Front half of a DIN-rail energy meter without earth; 50,000 a year. Datum: rail's middle, z from the back.

- Base: 144 x 88, tongue to z 39.5, screws at ±65.2, ±36.2, guide sockets 3.2 at ±40.75, -38.7.
- Cover-plate window: 46 high.
- Display board: front at z 62, five screws at ±64.5, ±14 and 8, -14. Pane 54 x 29.5 x 1 at -34.5, 0.5. About x 34: five 3 mm lamps, pitch 8.5, y 5.5; four 8.1 mm keys, pitch 10.4, y -11.
- Live M6 clamp screws: y -30.5, x ±9.75, ±25.25, ±40.75, ±56.25, tops at z 37, or 40 backed out.
- Signal terminals: tops at z 53, y 36; four poles about x -42.1, seven about 21.6, pitch 5.08.
- Clear lid: 2.8 mm holes at y -19, z 69, 140.4 between ears; springy skirt.
- Terminal lid: arms 138 across, 2.6 mm holes at y -25.6, z 51.2, with 1.4 mm mouths. Must not unhinge when shut; takes a 1 mm seal wire.

Live screws under an unearthed skin call for a flame-retardant insulator; PC V0 also suits the small hinge pins. It is injection moulded, with slides for pivots, detents and seal hole.

- **Nose:** 45 mm high at its root, tapering to 44.3 mm, so it enters the 46 mm window.
- **Clamp screws:** each has its own well, 6.8 mm wide at the bottom. The screws lie 10 mm deep, 7 mm when backed out. The well's tower also holds the terminal down.
- **Clear lid:** pins 2.6 mm thick stand 1.3 mm out and have a lead-in. Two detents with 45° ramps catch the skirt.
- **Terminal lid:** pins are 2.4 mm high but 1.7 mm across their flats. They snap through the 1.4 mm mouths only when the lid is open.
- **Seal:** a lug of 8 x 2 mm has a 2 mm hole.
- **Face:** a ledge carries the pane flush with the 1.8 mm panel.

CAD program (CadQuery, mm):

```python
"""Case."""

import cadquery as cq
from math import copysign, radians, tan

WIDTH = 144
HEIGHT = 88
WALL = 2.6
THIN = 1.3
EDGE = 0.8
PLAY = 0.2
DRAFT, RIB_DRAFT = 1, 0.5
SKIRT = 38.3
JOINT = 39.5
DECK, SHOULDER, STEP = 47, 54, 67  # faces under the terminal cover, above the nose and behind the front cover
NOSE, REBATE = 45, 1.2
NOSE_WALL = 2.2
CORNER_X, CORNER_Y = 65.2, 36.2
CORNERS = [(i * CORNER_X, j * CORNER_Y) for i in (-1, 1) for j in (-1, 1)]
WELL_D, SCREW_SEAT = 7.4, 41.5
SCREW_HOLE = 3.2
RIM_W, RIM_TOP, RIM_Z = 140, 20.9, 72.3
PANEL, FACE, FACE_BACK = (134, 38.8), 70.3, 68.5
WINDOW, WINDOW_AT = (47, 22.5), (-34.5, 0.5)
CONTROLS_X, LAMP_PITCH, KEY_PITCH = 34, 8.5, 10.4
LAMPS = [(CONTROLS_X + (i - 2) * LAMP_PITCH, 5.5) for i in range(5)]
KEYS = [(CONTROLS_X + (i - 1.5) * KEY_PITCH, -11) for i in range(4)]
LAMP_D = 3
KEY_D = 8
PANE, PANE_T, PANE_LEDGE = (54, 29.5), 1, 67.9
COVER_T = 1.5
PIVOT = (-19, 69)
PIVOT_D = 2.6
DETENT_X, DETENT_W, DETENT_BITE = 11.5, 6, 0.5
SKIRT_T = 1.2
PIVOT_L = 1.3
CATCH_TOP = 70.2
HINGE = (-25.6, 51.2)
HINGE_D = 2.4
HINGE_L = 2.6
HINGE_FLATS = 1.7
CLICK = 0.3
EAR_X, EAR_Y, EAR_Z = 69.2, -27.8, 53
LUG = (8, 2)
LUG_Y = -40
SEAL_HOLE, SEAL_Z = 2, 49.6
SILL_X = (-33.7, 33.7)
SILL_L = 52
SILL_Z = 50.8
SIGNAL_ROWS = [(-42.1, 4, 1, 0), (21.6, 7, 2, 2)]
SIGNAL_Y = 36
SIGNAL_PITCH = 5.08
SIGNAL_SLOT = 5.6
KNOCKOUT_D = 4.4
WIRE_NOTCH = 46
BLANK_Y = (41.3, 42.6)  # the wall that shuts the spare places
TERMINAL_PITCH = 15.5
TERMINAL_H = 14
SPREAD = 2  # each half of the row stands off the middle, so that a driver passes the open terminal lid, which has a pocket round the seal lug
TERMINAL_X = [(i - 3.5) * TERMINAL_PITCH + copysign(SPREAD, i - 3.5) for i in range(8)]
TERMINAL_Y = -35
TERMINAL_Z = 19
TERMINAL_TOP = TERMINAL_Z + TERMINAL_H
CLAMP_Y = 4.5
CLAMP_WELL = 6.8
CLAMPS = [(x, TERMINAL_Y + CLAMP_Y) for x in TERMINAL_X]
GUIDES, GUIDE_D, GUIDE_L = [(TERMINAL_X[i], -38.7) for i in (1, 6)], 3, 8
MAIN_TOP = 62
MAIN_SCREWS = [(i * 64.5, j * 14) for i in (-1, 1) for j in (-1, 1)] + [(8, -14)]
SLOPE = tan(radians(DRAFT))


def pad(size, start, end, at=((0, 0),), r=0, draft=0):
    """Rectangles (or circles, for one size) at the given places, extruded from one level to another; a negative draft widens them."""
    if draft < 0:  # drawn at the wide end
        growth = 2 * abs(end - start) * tan(radians(-draft))
        size = tuple(s + growth for s in size) if isinstance(size, tuple) else size + growth
        start, end, draft = end, start, -draft
    level = cq.Workplane("XY", origin=(0, 0, start)).pushPoints(at)
    if not isinstance(size, tuple):
        outline = level.circle(size / 2)
    elif r:
        outline = level.placeSketch(cq.Sketch().rect(*size).vertices().fillet(r))
    else:
        outline = level.rect(*size)
    return outline.extrude(end - start, taper=draft)


def strip(width, ys, start, end, xs=(0,), **options):
    """Pads that run from one y to another."""
    return pad((width, abs(ys[1] - ys[0])), start, end, [(x, sum(ys) / 2) for x in xs], **options)


def row(middle, count, pitch):
    return [middle + (i - (count - 1) / 2) * pitch for i in range(count)]


def outward(places, dx, dy=0):
    return [(x + copysign(dx, x), y + copysign(dy, y)) for x, y in places]


def pivot_pin():
    """It stands out along x, with a lead-in on the side from which the cover is fitted."""
    lead_in = (
        cq.Workplane("XZ")
        .polyline([(PIVOT_L + 1, 0.4 - 1), (PIVOT_L + 1, PIVOT_L + 0.4), (0, PIVOT_L + 0.4)])
        .close()
        .extrude(PIVOT_D, both=True)
    )
    return cq.Workplane("YZ").circle(PIVOT_D / 2).extrude(PIVOT_L, both=True).cut(lead_in)


def hinge_pin():
    """It stands out along x. Its flats pass the arm's mouth only while the cover is open; the ridge behind it clicks into the arm."""
    half, high = HINGE_FLATS / 2, PLAY + CLICK
    root = cq.Workplane("YZ", origin=(-1, 0, 0))
    flats = root.rect(HINGE_FLATS, HINGE_D + 1).extrude(HINGE_L + 1)
    ridge = (
        cq.Workplane("XY")
        .polyline([(-1, -half), (0, -half), (high, high - half), (high, half - high), (0, half), (-1, half)])
        .close()
        .extrude(DECK - WALL - HINGE[1])
    )
    pin = cq.Workplane("YZ", origin=(-1, 0, 0)).circle(HINGE_D / 2).extrude(HINGE_L + 1)
    return pin.intersect(flats).union(ridge)


top, half = HEIGHT / 2, NOSE / 2
nose_front, swing_r = half - (STEP - DECK) * SLOPE, RIM_Z - PIVOT[1]
profile = (
    cq.Workplane("YZ")
    .polyline([(-top, SKIRT), (top, SKIRT), (top, SHOULDER), (half, SHOULDER), (nose_front, STEP), (-nose_front, STEP),
               (-half, DECK), (-top, DECK)])
    .close()
    .extrude(WIDTH, both=True)
)
case = (
    pad((WIDTH, HEIGHT), SKIRT, STEP, draft=DRAFT)
    .intersect(profile)
    .edges()
    .filter(lambda e: e.BoundingBox().zlen > 1 or e.Center().y > half + 1 and e.Center().z > DECK)
    .fillet(EDGE)
)
# rim round the face; its lower edge is rounded about the front cover's axis
case = case.union(strip(RIM_W, (-nose_front, RIM_TOP), STEP, RIM_Z, draft=DRAFT))
case = case.faces(">Z").edges("<Y").fillet(swing_r)
case = case.cut(pad(PANEL, RIM_Z, FACE, r=0.5))
# hollow: rebate for the tongue, body, shoulder and nose
inner = WIDTH - 2 * WALL
case = case.cut(pad((WIDTH - 2 * (REBATE - PLAY), HEIGHT - 2 * (REBATE - PLAY)), SKIRT, JOINT, r=0.5))
for ys, roof in (((WALL - top, top - WALL), DECK - WALL), ((0, top - NOSE_WALL), SHOULDER - WALL),
                 ((NOSE_WALL - half, half - NOSE_WALL), MAIN_TOP + 1.4)):
    case = case.cut(strip(inner, ys, JOINT, roof, draft=DRAFT))
case = case.cut(strip(RIM_W - 4, (WALL + 0.5 - half, RIM_TOP - 2), MAIN_TOP, FACE_BACK, r=1, draft=DRAFT))
# display window with a seat for its pane, lamp and key holes; bosses for the main board
case = (
    case.union(pad((PANE[0] + 3, PANE[1] + 3), FACE_BACK, PANE_LEDGE, [WINDOW_AT], r=1))
    .cut(pad((PANE[0] + 2 * PLAY, PANE[1] + 2 * PLAY), FACE - PANE_T, FACE, [WINDOW_AT], r=1))
    .cut(pad((WINDOW[0] + 1, WINDOW[1] + 1), PANE_LEDGE, FACE, [WINDOW_AT], r=1))
    .cut(pad(LAMP_D + 0.3, FACE_BACK, FACE, LAMPS))
    .cut(pad(KEY_D + 2 * PLAY, FACE_BACK, FACE, KEYS))
    .union(pad(4.8, FACE_BACK, MAIN_TOP, MAIN_SCREWS, draft=RIB_DRAFT))
    .cut(pad(1.8, MAIN_TOP, FACE_BACK + 0.5, MAIN_SCREWS))
)
# wells of the four case screws
for places, mouth in ((CORNERS[::2], DECK), (CORNERS[1::2], SHOULDER)):
    case = (
        case.union(pad((11, 11.8), mouth - 1, JOINT, outward(places, 0.4, 0.8), r=3.5, draft=RIB_DRAFT))
        .cut(pad(1.8, JOINT, mouth - WALL, outward(places, 3.7, 4.6), draft=RIB_DRAFT))
        .cut(pad(WELL_D, mouth, SCREW_SEAT, places, draft=RIB_DRAFT))
    )
case = case.cut(pad(SCREW_HOLE, JOINT, SCREW_SEAT, CORNERS))
# towers hold the terminals down, and their narrow wells keep fingers from the screws
case = (
    case.union(pad(CLAMP_WELL + 2 * THIN, DECK - 1, TERMINAL_TOP + 0.1, CLAMPS, draft=RIB_DRAFT))
    .union(pad(4.4, DECK - 1, JOINT, outward(CLAMPS[::7], 3.5, 2.7), draft=RIB_DRAFT))  # webs to the corner wells
    .cut(pad(CLAMP_WELL, TERMINAL_TOP, DECK, CLAMPS, draft=-RIB_DRAFT))
)
# guide pins find the base before the display board plugs into it
case = case.union(pad(GUIDE_D, DECK - WALL, JOINT - GUIDE_L, GUIDES, draft=RIB_DRAFT))
case = case.faces("<Z").edges().chamfer(0.7)
# sills that meet the terminal cover
case = case.union(strip(SILL_L, (0.4 - top, 0.4 + COVER_T - top), DECK, SILL_Z, SILL_X, draft=DRAFT))
# signal terminals: screwdriver slots with the knock-outs that stay, and wire notches in the top, which are open only before the blocks
for x, poles, left, right in SIGNAL_ROWS:
    places = row(x + (right - left) * SIGNAL_PITCH / 2, poles + left + right, SIGNAL_PITCH)
    middle, length = (places[0] + places[-1]) / 2, places[-1] - places[0] + SIGNAL_SLOT
    slot = cq.Workplane("XY", origin=(middle, SIGNAL_Y, SHOULDER)).slot2D(length, SIGNAL_SLOT).extrude(-THIN)
    for spare in places[:left] + places[left + poles:]:
        for size, at in ((KNOCKOUT_D, spare), ((1.5, SIGNAL_SLOT + 1), spare),
                         ((3.5, 1), spare + copysign(3.5 / 2, spare - x))):
            slot = slot.cut(pad(size, SHOULDER, SHOULDER - THIN, [(at, SIGNAL_Y)]))
    case = (
        case.cut(pad((length + 1, SIGNAL_SLOT + 1), SHOULDER - WALL, SHOULDER - THIN, [(middle, SIGNAL_Y)], r=1))
        .cut(slot)
        .union(strip(length + 2 * THIN, BLANK_Y, JOINT, SHOULDER - WALL, [middle], draft=-RIB_DRAFT))
        .cut(strip(length, (BLANK_Y[1], top + 1), SKIRT, WIRE_NOTCH, [middle], draft=DRAFT))
        .cut(pad((poles * SIGNAL_PITCH - 2 * PLAY, 2 * WALL + 1), SKIRT, WIRE_NOTCH, [(x, top)], draft=DRAFT))
    )
# sealing lug
case = case.union(pad(LUG, DECK, SHOULDER, [(0, LUG_Y)], r=0.5, draft=RIB_DRAFT))
case = case.cut(cq.Workplane("XZ", origin=(0, LUG_Y, SEAL_Z)).circle(SEAL_HOLE / 2).extrude(1.5, both=True))
# ears and pins of the terminal cover; pivots of the front cover
for side in (-1, 1):
    pivot = (side * RIM_W / 2, *PIVOT)
    case = (
        case.union(strip(2.5, (EAR_Y, 1 - half), DECK, EAR_Z, [side * (EAR_X + 1.25)], draft=DRAFT))
        .cut(pad((HINGE_L + PLAY, HINGE_FLATS), HINGE[1], DECK - WALL, [(side * (EAR_X - HINGE_L / 2), HINGE[0])]))
        .union(hinge_pin().rotate((0, 0, 0), (0, 0, 1), 90 + 90 * side).translate((side * EAR_X, *HINGE)))
        .cut(cq.Workplane("YZ", origin=pivot).circle(swing_r + 0.5).extrude(side * 3))
        .cut(cq.Workplane("YZ", origin=pivot).center(-2.5, 0).rect(5, 2 * swing_r + 1).extrude(side * 3))
        .union(pivot_pin().rotate((0, 0, 0), (0, 0, 1), 90 - 90 * side).translate(pivot))
    )
# detents of the front cover, with ramps of 45 degrees both ways
crest, start = half - SKIRT_T + DETENT_BITE, CATCH_TOP + DETENT_BITE + 0.05
for x in (-DETENT_X, DETENT_X):
    case = case.union(
        cq.Workplane("YZ", origin=(x, 0, 0))
        .polyline([(crest - 1.2, start - 1.2), (crest, start), (crest, start + 0.3), (crest - 1.2, start + 1.5)])
        .close()
        .extrude(DETENT_W / 2, both=True)
    )

result = case
```
